- Tyre for the drive wheel of a 3.8 kg floor robot with two such wheels; 200,000 tyres a year.
- It sits on an ABS rim 18 mm wide, 60 mm across in the middle and 59.6 mm at both edges. It must never creep on it.
- The axle stands 35 mm above the floor.
- The wheel well's wall is 36.5 mm from the axle.
- Load: up to 19 N on each wheel. Torque 0.18 N m in normal running, 0.7 N m at peak.
- Floors: tiles and wood, often wet from mopping, low rugs, and edges of door bars up to 10 mm high.
- It should leave no marks and run quietly at 80 rpm.

Grip on wet tiles and on edges decides this part, along with a bond that holds 0.7 N m, or 20 N at the tread. I mould TPE straight over the ABS rim, in a grade made to bond to ABS; the common grades for polypropylene peel off it. The rim's crown, 0.2 mm higher in the middle, also keeps the tyre from walking off sideways.

The tread is 35 mm in radius at the middle and 34.7 mm at the edges, with rounded shoulders, so the wheel turns on the spot without scrubbing on a sharp edge. Both halves slope away from the middle, where the mould can part.

Twenty grooves on each side, 3.6 mm wide and 1.7 to 1.8 mm deep, give edges that bite on a door bar and room for water. They are staggered by half a pitch and stop 0.9 mm short of the middle. The unbroken band between them keeps the wheel from humming on hard floors. About 3 mm of rubber remains under the grooves.

The model, in FreeCAD:

```python
"""Tyre. The axle is the z axis; z = 0 is the face of the wheel's gear case, and the tyre's middle lies at z = -10.5."""

import math
import FreeCAD as App
import Part
from FreeCAD import Vector

DRAFT = 1.0
WHEEL_R, HUB_R, WHEEL_W, WHEEL_GAP, TREADS = 35, 30, 18, 1.5, 20

HUB_Z = (-WHEEL_GAP, -WHEEL_GAP - WHEEL_W)
HUB_MIDDLE = sum(HUB_Z) / 2

ORIGIN, X, Z = Vector(0, 0, 0), Vector(1, 0, 0), Vector(0, 0, 1)


def turned_half(near, mid, r=1.2):
    """The near half of the ring, its outer corner rounded by r."""
    rim = WHEEL_R - 0.3
    slope = math.atan2(WHEEL_R - rim, near - mid)
    centre = Vector(rim - r * (1 - math.sin(slope)) / math.cos(slope), 0, near - r)

    def on_arc(angle):
        return centre + Vector(r * math.cos(angle), 0, r * math.sin(angle))

    start, middle, end = on_arc(slope), on_arc((slope + math.pi / 2) / 2), on_arc(math.pi / 2)
    sides = Part.makePolygon([
        end,
        Vector(HUB_R - 0.2, 0, near),
        Vector(HUB_R, 0, mid),
        Vector(WHEEL_R, 0, mid),
        start,
    ])
    section = Part.Wire(sides.Edges + [Part.Arc(start, middle, end).toShape()])
    return Part.Face(section).revolve(ORIGIN, Z, 360)


def tread_groove(near, depth, length=4, width=3.6):
    """A rectangular pocket, true to size at the near face and drafted toward its floor."""
    inset = depth * math.tan(math.radians(DRAFT))
    x1, x2 = WHEEL_R - length / 2, WHEEL_R + length / 2
    groove = Part.makeWedge(
        x1, 0, -width / 2, -width / 2 + inset, x1 + inset,
        x2, depth, width / 2, width / 2 - inset, x2 - inset,
    )
    # the wedge narrows along y: turn that way down
    groove.rotate(ORIGIN, X, -90)
    groove.translate(Vector(0, 0, near))
    return groove


def make_tyre():
    near, mid = HUB_Z[0], HUB_MIDDLE
    groove = tread_groove(near, (near - mid) * 0.9)
    grooves = [groove.rotated(ORIGIN, Z, k * 360 / TREADS) for k in range(TREADS)]
    half = turned_half(near, mid).cut(grooves)

    # the far treads sit midway between the near ones
    near_half = half.rotated(ORIGIN, Z, 90 / TREADS)
    far_half = half.mirror(Vector(0, 0, mid), Z).rotated(ORIGIN, Z, 270 / TREADS)
    return near_half.fuse(far_half).removeSplitter()


result = make_tyre()
Part.show(result)
```
